- Covers the back of a gimbal's roll motor and the cables that turn into its shaft.
- Datum: the shoulder that the cap's rim stands on, on the motor's axis; plus is outward. The motor is 33 across.
- The cap is held on a round seat 30.66 across and 1.2 high.
- The shaft is hollow, with a 5.2 bore, and ends at +6.
- Three cables, 1.5, 1.5 and 1.8 thick, come in from one side in a slit sleeve about 6.3 across, with a 5.2 bore. Two turn into the shaft, with bends of about 6 mm radius; the third ends beside it.
- The cables are already soldered when the cap goes on.
- Landing legs limit it to +18.
- Dust, dry weather. 3,000 a year.

The cables settle the depth. Two of them come in from the side and turn through a right angle into a shaft that ends at +6. I put their entry at +10.4 and the inside of the end face at +14, so there is 8 mm above the shaft. The cap is 15 mm deep in all, 3 mm inside the limit that the legs set.

Since the cables are soldered first, a round hole would be no use. The entry is a notch 6.35 mm wide, open at the rim: the cap slides on over the cables, and the slit sleeve then fills the notch's round end. Below the sleeve the notch alone would leave a window 6.35 mm wide and about 6 mm high down to the seat, and let dust in to the back of the motor. A patch of tape covers it, from -3 on the motor's side to +10.4, cut out round the sleeve and stuck on once the sleeve is in. It is 16 mm wide, so that it holds on nearly 5 mm of the cap to each side of the notch. The cables fill less than a third of the sleeve's bore, so the rest of it is closed round them with neutral-cure silicone, no deeper than the sleeve, as the two cables must stay free to twist in the shaft.

It is turned from 6061, 33 mm outside to run flush with the motor, with a 1.2 mm skirt and a 1 mm end. The 30.6 mm bore is 0.06 mm smaller than its seat, so the cap presses on and needs no screws.

The part in CadQuery (millimetres):

```python
"""Roll cap. It is deep because two leads turn into the shaft under it.

z runs outward along the motor's axis from the motor's output face, so the shoulder under the rim, the brief's datum, is at z = 20.
"""

import cadquery as cq

DRUM_D = 33
DRUM_L = 19
ROLL_END = 35
ROLL_CAP = [
    (0, ROLL_END),
    (15.7, ROLL_END),
    (DRUM_D / 2, ROLL_END - 0.8),
    (DRUM_D / 2, DRUM_L + 1),
    (15.3, DRUM_L + 1),
    (15.3, ROLL_END - 1),
    (0, ROLL_END - 1),
]
ROLL_NOTCH = (6.35, 30.4)


def turned(profile):
    """A piece turned about z from its (radius, height) profile."""
    return cq.Workplane("XZ").polyline(profile).close().revolve(360, (0, 0), (0, 1))


width, z = ROLL_NOTCH

# Open at the rim, to pass the soldered leads; tape covers it below the sleeve, and silicone fills the sleeve round the leads
notch = (
    cq.Workplane("YZ", origin=(DRUM_D / 2 - 4, 0, DRUM_L))
    .slot2D(2 * (z - DRUM_L) + width, width, 90)
    .extrude(5)
)

result = turned(ROLL_CAP).cut(notch)
```
